This is the closing part of a quarter-turn valve on a gas main. Open, it lets a 15 mm flowmeter probe pass straight through; shut, it holds back the gas while the probe is out for cleaning. The gas itself must press it onto its seat.

All distances are from the valve's centre:
- Two PTFE seats, one on each side along the flow, have bores of 16 mm and spherical faces of 14.75 mm radius. They touch from 16 to 22 mm diameter.
- The chamber round it is 30.5 mm in diameter.
- The stem comes in at right angles to the flow. Its tang is 6 mm thick and 15 mm wide, with its tip at 11.5 mm and a collar at 15 mm. The tang's width lies across the flow when open and along it when shut.

Turning may take 8 N m after half a year at rest. Gas is at 16 bar, 24 bar on test, -40 to 200 °C. We build 3,000 valves a year.

A floating ball does what is asked: nothing fixes it along the flow, so the gas seats it. On test it is pushed with up to 2.4 MPa x 382 mm² = 0.9 kN, taken on the seat's 22 mm circle.

It is turned from 316 to a 29.5 mm sphere, then ground and polished, because the seats seal on that surface. The 16 mm bore matches the seats and is 1 mm wider than the probe.

The stem's slot is 6.1 mm wide, for a tang of 6 mm, and runs right across. When the valve is shut it lies along the flow, so the ball can slide on the tang towards its seat. Its floor is 11.3 mm from the centre. That keeps the slot outside the seats' band, which ends at a radius of 11 mm, and leaves 3.3 mm of metal over the bore.

Flats 24.4 mm apart cut off the bore's mouths. Without them the bore would meet the sphere in an edge of about 57 degrees, which would scrape the PTFE at every turn.

CAD program (OpenSCAD, mm):

```openscad
// Ball.

$fn = 96;

BORE = 16;
// the slot lies outside the seats' band
BALL_D = 29.5;
BALL_L = 24.4;
SLOT_W = 6.1;
SLOT_X = 11.3;

module ball() {
    difference() {
        rotate_extrude()
            intersection() {
                circle(d = BALL_D);
                translate([BORE / 2, -BALL_L / 2])
                    square([BALL_D, BALL_L]);
            }
        // shut, the slot lies along the flow, so the ball floats onto its seat
        translate([SLOT_X, -BALL_D / 2, -SLOT_W / 2])
            cube([BALL_D, BALL_D, SLOT_W]);
    }
}

ball();
```
